Two of these close on an object in a small robot gripper, each carried by one inner and two outer swinging links so that it stays parallel. The datum is the inner link's pin, with "ahead" toward the fingertip. The outer links' pin lies 10 mm outward and 1.5 mm back; both pins are 2.5 mm, hardened, and turn with their links. The inner link is a fork with a 12.4 mm gap and an end of 3.25 mm radius; the outer links stand 12.2 mm apart. A rubber pad, 17 × 18 mm, has its back 6.8 mm inward of the datum and ends 23.7 mm ahead. It presses with 46 N, 69 N at peak, which may fall at the very tip. 400 are needed a year.

The finger is narrow where the links hold it and wide where it grips, so it is milled from 6061 on both sides. The three inside corners of the knuckle's outline have a radius of 2 mm, for an end mill of up to 4 mm: no end mill can cut them sharp. It lies within the knuckle's 12 mm, so it touches no link.

The knuckle is 12 mm thick, with 0.2 mm a side in the fork and 0.1 mm to the outer links. Its pin holes are reamed to 2.6 mm so that the finger turns on the pins, with 1.95 mm of metal round them. That play allows about 0.2 mm at the tip to either side, nearly 0.5 mm in all.

The blade widens to the pad's 17 mm only 4 mm ahead of the inner pin, which clears the link's round end by 0.75 mm. It tapers from 7.8 to 6.3 mm in thickness. With 69 N at the tip, the root carries 69 × 19.7 = 1,360 N mm; even on the knuckle's 12 mm width that is 1,360 / (12 × 7.8² / 6) = 11 MPa.

The model, in build123d:

```python
"""Finger, drawn in its place in the open gripper: z runs ahead, y outward, and the inner link's pin lies at y = 40.3, z = 245.3."""

import math
from functools import cache
from build123d import *

INNER_PIVOT, OUTER_PIVOT, FINGER_LINK, OPEN_ANGLE = (29.5, 211), (39.5, 209.5), 36, 17.5
OPENING, FINGER_TIP, FINGER_W, LINK_W, KNUCKLE_W, PIN_D = 65, 269, 17, 18.6, 12, 2.5


def sin(a):
    return math.sin(math.radians(a))


def cos(a):
    return math.cos(math.radians(a))


REACH = (FINGER_LINK * sin(OPEN_ANGLE), FINGER_LINK * cos(OPEN_ANGLE))
INNER_END, OUTER_END = [(y + REACH[0], z + REACH[1]) for y, z in (INNER_PIVOT, OUTER_PIVOT)]
UP = (0, 0, 1)
LEFT = (1, 0, 0)
CUT = Mode.SUBTRACT


def spot(point, way=UP):
    """A place on a face; way points out of the material."""
    return Location(Plane(point, z_dir=way))


def outline(points, plane=Plane.XY):
    """A flat face through corners (u, v) or (u, v, radius)."""
    face = Face(Wire.make_polygon([p[:2] for p in points]))
    for radius in sorted({p[2] for p in points if len(p) > 2}):
        face = face.fillet_2d(radius, [v for v in face.vertices() if any(p[2:] == (radius,) and math.dist(p[:2], (v.X, v.Y)) < 1e-5 for p in points)])
    return plane * (face if face.normal_at().Z > 0 else -face)


def half_section(points, edge=0.3):
    """The half section (radius, z) of a round piece, with a lead-in chamfer on each outside corner."""
    points = [p for k, p in enumerate(points) if p != points[k - 1]]
    turn, out = sum(a[0] * b[1] - a[1] * b[0] for a, b in zip(points, points[1:] + points[:1])), []
    for k, p in enumerate(points):
        a, b = Vector(p) - Vector(points[k - 1]), Vector(points[(k + 1) % len(points)]) - Vector(p)
        sharp = p[0] > 0 and a.cross(b).Z * turn > 0 and abs(a.dot(b)) < 1e-6 and min(a.length, b.length) >= 2.9 * edge > 0
        out += [Vector(p) - a.normalized() * edge, Vector(p) + b.normalized() * edge] if sharp else [Vector(p)]
    return Face(Wire.make_polygon([(v.X, 0, v.Y) for v in out]))


def round_body(points, edge=0):
    return Solid.revolve(half_section(points, edge), 360, Axis.Z)


def tube(bore, outside, z0, z1):
    return [(bore / 2, z0), (outside / 2, z0), (outside / 2, z1), (bore / 2, z1)]


def sink(places, points):
    tool = round_body(points)
    add([at * tool for at in places], clean=False, mode=CUT)


def drilled(places, d, depth, above=0.0):
    sink(places, tube(0, d, -depth, above))


def flat(kind, *sizes, plane=Plane.XY):
    """One sketched shape on a plane."""
    with BuildSketch() as sketch:
        kind(*sizes)
    return plane * sketch.sketch.face()


def bar(a, b, width, plane):
    """A flat bar with round ends, from eye a to eye b."""
    middle = Vector(a) * 0.5 + Vector(b) * 0.5
    return plane * flat(SlotCenterPoint, (middle.X, middle.Y), b, width)


def beside(x):
    """The plane at x that is drawn in y and z."""
    return Plane.YZ.offset(x)


def pin_holes(points, d):
    drilled([spot((LINK_W / 2, *p), LEFT) for p in points], d, LINK_W)


@cache
def make_finger():
    (y, z), face = INNER_END, OPENING / 2 + 1
    with BuildPart() as finger:
        extrude([bar(INNER_END, OUTER_END, 6.5, beside(-KNUCKLE_W / 2)), outline([(y + 8, z), (y + 1, z + 9), (y - 0.5, FINGER_TIP), (face, FINGER_TIP), (face, z + 4), (y - 2, z)], beside(-KNUCKLE_W / 2))], KNUCKLE_W)
        fillet([e for e in finger.edges().filter_by(Axis.X) if -4 < e.center().Y - y < 7 and 0 < e.center().Z - z < 10], 2)  # the inside corners, for the end mill
        extrude(outline([(face, z + 4), (y + 1, z + 4), (y + 1, z + 9), (y - 0.5, FINGER_TIP), (face, FINGER_TIP)], beside(-FINGER_W / 2)), FINGER_W)
        pin_holes((INNER_END, OUTER_END), PIN_D + 0.1)
    return finger.part


result = make_finger()
```
